- Keeps a brittle ring magnet pressed against a piston, so that it can't rattle as the piston reverses.
- The magnet is 56 mm outside, 46 mm inside, and lies against the piston.
- Behind it, a holder's flange, 56 mm across, leaves a gap of 1.15 mm. The washer works in this gap.
- The holder has a 45.8 mm spigot inside the gap. The washer must stay on it while the holder is handled.
- The holder's screw has 7.5 kN of preload; the washer may use only a small part of that.
- Compressed air with traces of oil; 1,200 needed yearly.

A soft spring that fills a flat gap can be a ring of sheet. I choose nitrile for the oily air, at 60 Shore A, cut with a steel-rule die.

The sheet is 1.5 mm thick, so the 1.15 mm gap squeezes it by 0.35 mm. If a sheet runs 0.2 mm thin, 0.15 mm of squeeze is left and the magnet is still held.

The bore is 45.3 mm and stretches over the 45.8 mm spigot, which keeps the washer in place during assembly. The outside is only 50 mm. Rubber hardly changes its volume, so the narrow ring needs the free space out to 56 mm to bulge into. I estimate the clamping force at 0.7 kN, about a tenth of the screw's preload, to be tested.

The model, in build123d:

```python
"""Magnet washer."""

from build123d import *

WASHER_D, WASHER_BORE = 50, 45.3  # stretched on the holder's spigot, and narrow, so that it has room to bulge
WASHER_T = 1.5
outside = WASHER_D
bore = WASHER_BORE
height = WASHER_T
edge = 0

with BuildPart() as ring:
    with BuildSketch():
        Circle(outside / 2)
        Circle(bore / 2, mode=Mode.SUBTRACT)
    extrude(amount=height)
    if edge:
        chamfer(ring.edges().filter_by(GeomType.CIRCLE), edge)

result = ring.part
```
